One side of a cargo drone's flat electronics body has to be closed, and the ground crew's stop switch goes there.

- The body's two plates are 100 mm apart. Each has two grooves, 2 mm deep, centred 100 mm either side of the wall's middle. The lower grooves are 32 x 2.2 mm, the upper ones 34 x 4 mm.
- Metal clamps bound the opening, 323.3 mm apart at the wall's inner face.
- A 10 mm post touches that inner face at mid-length, over the full height.
- The switch has a 16 mm threaded bush, a 20 mm flange outside and a 20 mm ring nut inside. It belongs at mid-height, within 30 mm of the middle.
- A hand may strike the switch with about 100 N.
- The top plate is lowered on after the wall is in.
- Outdoor use, IP54 with sealant at the seams.
- 50 a year.

The wall is a flat closure with one hole, so I rout it from 2 mm phenolic laminate. That needs no tool, insulates, and enters the 2.2 mm lower grooves with room for adhesive.

The panel is 323 x 100 mm, which leaves about 0.15 mm at each clamp. Two tabs on each long edge are 30 mm wide and stand out 1.8 mm, so they don't bottom in the 2 mm grooves. Their corners are chamfered 0.8 mm to find the upper grooves as the top plate comes down. Small round reliefs beside the tabs let a round cutter leave a straight edge that seats on the plate.

The switch hole is 16.2 mm, at mid-height and 22 mm from the middle. The ring nut then clears the post by 22 - 10 - 5 = 7 mm. It is still close enough for the post to back the panel when someone strikes the switch.

CAD program (FreeCAD, mm):

```python
"""Switch wall."""

import FreeCAD as App
import Part
from FreeCAD import Vector

GAP = 100  # between the plates
WALL_L = 323
WALL_T = 2
WALL_TAB_X = 100
TAB_L = 30
TAB_H = 1.8
TAB_LEAD = 0.8
STOP_X = 22
STOP_HOLE = 16.2

length = WALL_L
tab_x = WALL_TAB_X
holes = [(STOP_X, STOP_HOLE)]

# one long edge with its two tabs, and one end
y = GAP / 2
top = y + TAB_H
r = 2  # relief for the cutter
edges = []
start = Vector(-length / 2, y, 0)
for x in (-tab_x, tab_x):
    a = x - TAB_L / 2
    b = x + TAB_L / 2
    edges.append(Part.LineSegment(start, Vector(a - 2 * r, y, 0)).toShape())
    edges.append(Part.Arc(Vector(a - 2 * r, y, 0), Vector(a - r, y - r, 0), Vector(a, y, 0)).toShape())
    edges += Part.makePolygon([
        Vector(a, y, 0),
        Vector(a, top - TAB_LEAD, 0),
        Vector(a + TAB_LEAD, top, 0),
        Vector(b - TAB_LEAD, top, 0),
        Vector(b, top - TAB_LEAD, 0),
        Vector(b, y, 0),
    ]).Edges
    edges.append(Part.Arc(Vector(b, y, 0), Vector(b + r, y - r, 0), Vector(b + 2 * r, y, 0)).toShape())
    start = Vector(b + 2 * r, y, 0)
edges += Part.makePolygon([start, Vector(length / 2, y, 0), Vector(length / 2, -y, 0)]).Edges

# the other half is the same, turned half a turn
half = Part.Wire(edges)
outline = Part.Wire([half, half.rotated(Vector(0, 0, 0), Vector(0, 0, 1), 180)])
wall = Part.Face(outline).extrude(Vector(0, 0, WALL_T))

for x, d in holes:
    wall = wall.cut(Part.makeCylinder(d / 2, WALL_T + 2, Vector(x, 0, -1)))

result = wall
Part.show(result)
```
